An open spring at the top of a drawing compass pushes the two legs together at their pinless pivot and carries the twirling handle at its crown; 200,000 are needed a year, for use in damp hands. Its ends sit in round notches of 0.55 mm radius, one in each leg, which are 7.2 mm apart with the compass open and 9.7 mm when shut, each crossed in the middle by a ridge 3.8 mm wide, in a leg head 5 mm thick. It must press with at least 28 N shut and 10 N open, and the handle, whose neck is 3.8 mm across with a 1.8 mm stub to be riveted, must not turn in it.

The force has to survive a 2.5 mm change in spread, so I use a long, thin bow: hard spring steel strip, 0.8 x 8.4 mm, curled to 9.4 mm outside radius through 160 degrees on each side. It is shown as it sits between the legs; it must be made with each half curled 10 degrees further, evenly along the curl, as its force comes from being spread from there.

I estimate 37 N when shut. About 18 mm below the crown, that bends it with 670 N mm. Across the hole the section modulus is (8.4 - 1.85) x 0.8² / 6 = 0.70 mm³, so the stress is about 950 MPa, which calls for hard strip.

The hole is an ellipse, 2.75 mm along the strip and 1.85 mm across it. That shape raises the edge stress less than a round hole of the same width, and the riveted stub swells into it and cannot turn. A 4.4 mm flat keeps it out of the curls.

Each end is hollowed by 0.9 mm in the middle to straddle the notch's ridge, which stops it sliding sideways. Its corners are rounded. Blanking and piercing take one stroke; then the strip is curled and nickel plated. Within four hours of plating it goes into an oven at about 200 °C overnight, because hydrogen from the bath can crack strip this hard under its standing load.

CAD program (FreeCAD, mm):

```python
"""Ring spring."""

import math

import FreeCAD as App
import Part
from FreeCAD import Vector

HEAD_T = 5
RIDGE_W = 3.8
RING_R = 9.4
RING_T = 0.8
RING_W = 8.4
RING_SWEEP = 160
RING_FLAT = 4.4  # keeps the pierced hole out of the curls
RING_TANG, RING_HOLLOW, RING_CORNER = 1.15, 0.9, 0.4  # hollow ends straddle the notches' ridges
RING_HOLE = (2.75, 1.85)  # an ellipse along the strip, for a mild notch; the riveted stub swells into it and keys the handle


def ring_point(radius, sweep):
    """Point on the curl in XZ, swept clockwise from its top."""
    a = math.radians(sweep)
    return Vector(RING_FLAT / 2 + radius * math.sin(a), 0, -RING_R + radius * math.cos(a))


def ring_end():
    """Half of the ring's hollow end, from where the curl runs out straight."""
    tip = RING_TANG + RING_HOLLOW
    return [(RING_TANG, RIDGE_W / 2), (tip, HEAD_T / 2), (tip, RING_W / 2)]


inner_r = RING_R - RING_T
outer = [ring_point(RING_R, a) for a in (0, RING_SWEEP / 2, RING_SWEEP)]
inner = [ring_point(inner_r, a) for a in (RING_SWEEP, RING_SWEEP / 2, 0)]
top, bottom = Vector(0, 0, 0), Vector(0, 0, -RING_T)
profile = Part.Wire([
    Part.LineSegment(top, outer[0]).toShape(),
    Part.Arc(*outer).toShape(),
    Part.LineSegment(outer[-1], inner[0]).toShape(),
    Part.Arc(*inner).toShape(),
    Part.LineSegment(inner[-1], bottom).toShape(),
    Part.LineSegment(bottom, top).toShape(),
])
profile.translate(Vector(0, -RING_W / 2, 0))
ring = Part.Face(profile).extrude(Vector(0, RING_W, 0))

half = [*ring_end(), (0, RING_W / 2)]
outline = half + [(x, -y) for x, y in reversed(half)]
tang_wire = Part.makePolygon([Vector(x, y, 0) for x, y in [*outline, outline[0]]])
tang = Part.Face(tang_wire).extrude(Vector(0, 0, -RING_T))

tip = RING_TANG + RING_HOLLOW
corners = [
    e for e in tang.Edges
    if all(abs(v.X - tip) < 1e-6 for v in e.Vertexes)
    and abs(e.Vertexes[0].Z - e.Vertexes[1].Z) > RING_T / 2
]
tang = tang.makeFillet(RING_CORNER, corners)
tang.Placement = App.Placement(outer[-1], App.Rotation(Vector(0, 1, 0), RING_SWEEP))

ellipse = Part.Ellipse(Vector(0, 0, 0), RING_HOLE[0] / 2, RING_HOLE[1] / 2).toShape()
hole = Part.Face(Part.Wire([ellipse])).extrude(Vector(0, 0, -RING_T))

side = ring.fuse(tang)
spring = side.fuse(side.mirror(Vector(0, 0, 0), Vector(1, 0, 0))).removeSplitter()
result = spring.cut(hole)
Part.show(result)
```
